A gauge's gear train has play, which must always be taken up on the same side. Design the spring that does this on the pinion's shaft. Its inner end is clamped round a 2.8 mm seat, 0.6 mm high, over half a turn. Its outer end is staked in a groove 0.6 mm wide and 2.4 mm in floor diameter, in a fixed post 6 mm from the shaft's axis and at the same height. The shaft turns 263 degrees in normal use and 310 degrees between stops, always winding the spring up. It is fitted about 150 degrees wound. The torque should be at least 0.01 N mm at rest, and no more than 0.07 N mm at the far stop, because it takes away from the reading. Apart from the post, the nearest fixed part is 5.5 mm from the axis. Yearly need: 200,000.

With so little torque over so large an angle, a flat spiral of thin strip is the natural form. I use phosphor bronze, 0.05 x 0.6 mm, wound in half turns that a wire bender can form one after another.

The first half turn lies on the seat. The next ones grow to radii from 2.2 to 4.0 mm in steps of 0.2 mm, so that neighbouring turns stand 0.35 mm apart. The last reaches 4.8 mm, inside the room given, and runs into a hook that wraps 270 degrees round the post's groove.

About 107 mm of strip is free. Its stiffness is 110,000 × 6.25e-6 / 107 = 0.0064 N mm per radian. That gives 0.017 N mm at 150 degrees and 0.052 N mm at 460 degrees. The bending stress there is 0.052 / 0.00025 = 208 MPa, moderate for hard bronze. Strip of 0.1 mm would be eight times as stiff, and far over the limit.

The part in CadQuery (millimetres):

```python
"""Hairspring. Half a turn on the collet, half turns that grow from it, and a hook in the pillar's groove."""

from math import cos, radians, sin
import cadquery as cq


def polar(r, angle):
    return cq.Vector(r * cos(radians(angle)), r * sin(radians(angle)))


PILLAR_GROOVE = 2.4
ANCHOR_X = 6
HAIR_T, HAIR_W, HAIR_FROM, HAIR_STEP, HAIR_HALF_TURNS, HAIR_HOOK = 0.05, 0.6, 2.2, 0.2, 10, 270
COLLET_SEAT = 2.8
HOOK_R = (PILLAR_GROOVE + HAIR_T) / 2
HAIR_TURNS = [(COLLET_SEAT + HAIR_T) / 2] * 2 + [HAIR_FROM + k * HAIR_STEP for k in range(HAIR_HALF_TURNS)] + [ANCHOR_X - HOOK_R]  # radii, each half turn

path = cq.Workplane("XY").moveTo(HAIR_TURNS[0], 0)
for k, (inner, outer) in enumerate(zip(HAIR_TURNS, HAIR_TURNS[1:])):
    middle = polar((inner - outer) / 2, 180 * k) + polar((inner + outer) / 2, 180 * k + 90)
    path = path.threePointArc(middle, polar(outer, 180 * (k + 1)))
anchor = cq.Vector(ANCHOR_X, 0)
path = path.threePointArc(
    anchor + polar(HOOK_R, 180 - HAIR_HOOK / 2), anchor + polar(HOOK_R, 180 - HAIR_HOOK)
).wire()

spring = (
    cq.Workplane("XZ")
    .center(HAIR_TURNS[0], 0)
    .rect(HAIR_T, HAIR_W)
    .sweep(path, transition="transformed")
)

result = spring
```
